- Function: three such upright webs form a triangle in the middle of a shaking table's welded aluminium shell, and stiffen the deck there.
- Datum: the deck's underside, at one of the two tubes that the web joins.
- Tubes: 170 diameter, 330 long, axes 727.5 apart.
- A 20 mm rib lands on one face, halfway along, from the deck to 299 below it. It brings 21 kN alternating at 9 g, and 44 kN at stall.
- Two sloping plates, 15 thick, meet the same face, one on each side of the rib; their undersides lie about 290 below the deck there.
- A flat floor plate meets the other face; its underside is 311.5 below the deck.
- Air has to reach the middle bay, which has no vent of its own.
- Moving part: keep it light.
- 60 a year.

The web works like a short beam between two tubes with its load in the middle. It is a plain rectangle of 6061-T6 plate, 557.5 x 313.5 mm and 15 mm thick, laser-cut and welded to deck and tubes. Its lower edge ends 2 mm below the floor plate.

Two round windows of 165 mm save weight and let air into the middle bay. They stand 140 and 418 mm from one end, which leaves 113 mm of whole plate between them. The rib lands on the middle of this, with 46 mm of plate on either side, so its weld stays away from the cut edges.

Half the load goes each way. Past a window 148.5 mm of depth is left: 22 kN / (148.5 x 15) = 10 MPa of mean shear at stall. The strips above and below the window also bend, and that weighs more. Say that they share the 22 kN evenly, without the deck's help. The upper strip is then worst about 50 mm to the side of the window's centre, where it is 84 mm deep: 11 kN x 50 mm / (15 x 84 x 84 / 6) = 31 MPa at stall, and +-15 MPa at 9 g. 6061-T6 yields at about 240 MPa, and at about 110 beside a weld, so the plate bears the stall well. The +-15 MPa are a matter of fatigue: smooth 6061-T6 bears about +-95 MPa for 500 million cycles. The windows' edges are dressed after the laser, and even a third of that is twice what they see. The weld along the deck sees much less, because the 40 mm deck draws the upper strip's neutral axis close to it. The windows' centres are 150 mm below the deck, near mid-depth and away from the lower edge, where the bending of the whole web is greatest.

The part in build123d (millimetres):

```python
"""Keel web, drawn lying flat: x runs from one tube's rim to the other's, y up from the deck's underside, z through the thickness from its middle."""

import math
from collections import namedtuple
from build123d import *

UP_R = 795
BALL_D = 120
DECK_T = 40
DECK_TOP = 1309.5
POST_D = 110
KEEL_D = 170
KEEL_R = 420
BOSS_D, BOSS_Z = 450, 1160
RIM_X, RIM_Y, SIDE_POST_X = 975, 795, -185
WALL_T = 15
WALL_Z = 1165
RIB_T = 20
RIB_PROUD = 14
BOSS_PLATE_T = 20
WEB_T, VENT_D, WINDOW_D = 15, 12, 110  # inner webs and their windows
SKIN_LOW = 973
SKIN_HIGH = 1173
FLOOR_Z = 958
PLATE_L = 240
PLATE_H = 88
PLATE_INSET = 7
DECK_Z = DECK_TOP - DECK_T
Z = Vector(0, 0, 1)


def turned(angle, out, side=0, z=0):
    """A point that lies out along the given direction, and to its left."""
    return Vector(out, side, z).rotate(Axis.Z, angle)


def frame(at, z_dir, x_dir=None):
    """A place with its z along z_dir and its x as near to x_dir as can be."""
    z_dir = Vector(z_dir).normalized()
    return Plane(at, x_dir=x_dir and x_dir - z_dir * x_dir.dot(z_dir), z_dir=z_dir).location


def spot(place, x=0, y=0, z=0):
    return (place * Pos(x, y, z)).position


Drilling = namedtuple("Drilling", "at along d depth thread pitch threaded seat_d seat_depth through reamed flat cone",
                      defaults=(0, 0, 0, 0, 0, False, False, False, None))  # cone: a countersink's diameter and angle
SCREWS = {4: (0.7, 3.3, 4.5, 7, 3), 5: (0.8, 4.2, 5.5, 8.5, 4), 6: (1, 5, 6.6, 10, 5), 8: (1.25, 6.8, 9, 13, 6), 10: (1.5, 8.5, 11, 16, 8),
          12: (1.75, 10.2, 13.5, 18, 10), 16: (2, 14, 17.5, 24, 14), 20: (2.5, 17.5, 22, 30, 17), 24: (3, 21, 26, 36, 19)}  # pitch, tap drill, clearance, ISO 4762 head and key


def tapped(at, along, size, threaded, pitch=None, depth=None, through=False):
    core, pitch = (size - pitch, pitch) if pitch else SCREWS[size][1::-1]
    return Drilling(Vector(at), along, core, depth or (threaded if through else threaded + 3 * pitch), size, pitch, threaded, through=through)


def four(place, long, wide, z=0):
    return [spot(place, a * long / 2, b * wide / 2, z) for a, b in ((1, 1), (-1, 1), (-1, -1), (1, -1))]


def drillings(holes):
    """What the drills, counterbores and taps take away."""
    solids = []
    for hole in holes:
        line, z = [(0, -0.5)], -0.5
        if hole.cone:
            mouth, angle = hole.cone
            line += [(mouth / 2, z), (mouth / 2, 0)]
            z = (mouth - (hole.thread or hole.d)) / 2 / math.tan(math.radians(angle / 2))
        for d, end in ((hole.seat_d, hole.seat_depth), (hole.thread, hole.threaded), (hole.d, hole.depth)):
            if d and end > z:
                line += [(d / 2, z), (d / 2, end)]
                z = end
        pointed = not (hole.flat or hole.through)
        line.append((0, z + pointed * hole.d / 2 / math.tan(math.radians(59))))
        solids.append(frame(hole.at, hole.along) * Solid.revolve(half_section(line), 360, Axis.Z))
    return solids


def spherical(a, b):
    """Two neighbours that both lie on the ball are joined by its arc."""
    return all(abs(math.hypot(*p) - BALL_D / 2) < 1e-6 for p in (a, b)) and abs(a[1] - b[1]) > 10


def half_section(points):
    edges = []
    for a, b in zip(points, [*points[1:], points[0]]):
        p, q = Vector(a[0], 0, a[1]), Vector(b[0], 0, b[1])
        if spherical(a, b):
            edges.append(Edge.make_three_point_arc(p, (p + q).normalized() * p.length, q))
        elif (p - q).length > 1e-6:
            edges.append(Edge.make_line(p, q))
    return Face(Wire(edges))


NODES = {"keel": (turned(0, KEEL_R), KEEL_D), "side keel": (turned(-120, KEEL_R), KEEL_D), "far keel": (turned(120, KEEL_R), KEEL_D),
         "side boss": (turned(-60, UP_R), BOSS_D), "end boss": (turned(180, UP_R), BOSS_D),
         "side tee": (turned(-60, KEEL_R / 2), WEB_T), "end tee": (turned(180, KEEL_R / 2), WEB_T),
         "end post": (Vector(RIM_X, 0), POST_D), "near corner": (Vector(RIM_X, -RIM_Y), POST_D),
         "side post": (Vector(SIDE_POST_X, -RIM_Y), POST_D), "far corner": (Vector(-RIM_X, -RIM_Y), POST_D)}  # place, diameter
Web = namedtuple("Web", "start end thickness low high holes")  # low, high: its lower edge at the two nodes' rims


def node(name, z=0):
    return NODES[name][0] + Z * z


def rim(name, toward, z=0):
    return node(name, z) + (node(toward) - node(name)).normalized() * NODES[name][1] / 2


def span(web):
    return (rim(web.end, web.start) - rim(web.start, web.end)).length


def wall(start, end, vents):
    web = Web(start, end, BOSS_PLATE_T if "boss" in start + end else WALL_T, WALL_Z, WALL_Z, [])
    return web._replace(holes=[(x % span(web), -20, VENT_D) for x in vents])


def rib(start, end, thickness=RIB_T, proud=RIB_PROUD):
    """A rib's lower edge follows the skins beside it, and stands proud of them."""
    top = rim(end, start) if "boss" in end else node(end)
    low, high = (SKIN_LOW - proud + (SKIN_HIGH - SKIN_LOW) * (p - node(start)).length / (top - node(start)).length
                 for p in (rim(start, end), rim(end, start)))
    web = Web(start, end, thickness, low, max(high, BOSS_Z + 3) if "boss" in end else high, [])
    places = [x for x in range(100, int(span(web) * 0.6), 170)]
    return web._replace(holes=[(x, (low + (high - low) * x / span(web) + proud - DECK_Z) / 2, WINDOW_D) for x in places])


WEBS = {"End wall": wall("near corner", "end post", ()), "Badge wall": wall("near corner", "end post", ()),
        "Corner wall": wall("side boss", "near corner", (-20,)), "Boss wall": wall("side post", "side boss", (20,)),
        "Side wall": wall("far corner", "side post", (20, -20)), "Back wall": wall("end boss", "far corner", (-20,)),
        "End rib": rib("keel", "end post"), "Near rib": rib("keel", "near corner"), "Side rib": rib("side keel", "side post"),
        "Far rib": rib("side keel", "far corner"),
        "Boss rib": rib("keel", "side boss", BOSS_PLATE_T), "Middle rib": rib("side tee", "side boss", BOSS_PLATE_T, RIB_PROUD / 2),
        "Keel web": Web("side keel", "keel", WEB_T, FLOOR_Z - 2, FLOOR_Z - 2, [(x, -150, 1.5 * WINDOW_D) for x in (140, 418)])}
BADGES = {"Boss wall": 165, "Badge wall": 520}  # the nameplate's middle, along its wall


def badge_place(name):
    return Pos(BADGES[name], (WALL_Z - DECK_Z) / 2 - 4, WEBS[name].thickness / 2)


def badge_threads(name):
    return [tapped(at, -Z, 4, WEBS[name].thickness, through=True)
            for at in four(badge_place(name), PLATE_L - 2 * PLATE_INSET, PLATE_H - 2 * PLATE_INSET)] if name in BADGES else []


name = "Keel web"

web = WEBS[name]
with BuildPart() as plate:
    with BuildSketch():
        Polygon((0, 0), (0, web.low - DECK_Z), (span(web), web.high - DECK_Z), (span(web), 0), align=None)
        for x, y, d in web.holes:
            with Locations((x, y)):
                Circle(d / 2, mode=Mode.SUBTRACT)
    extrude(amount=web.thickness / 2, both=True)
    if name in BADGES:
        add(drillings(badge_threads(name)), mode=Mode.SUBTRACT)

result = plate.part
```
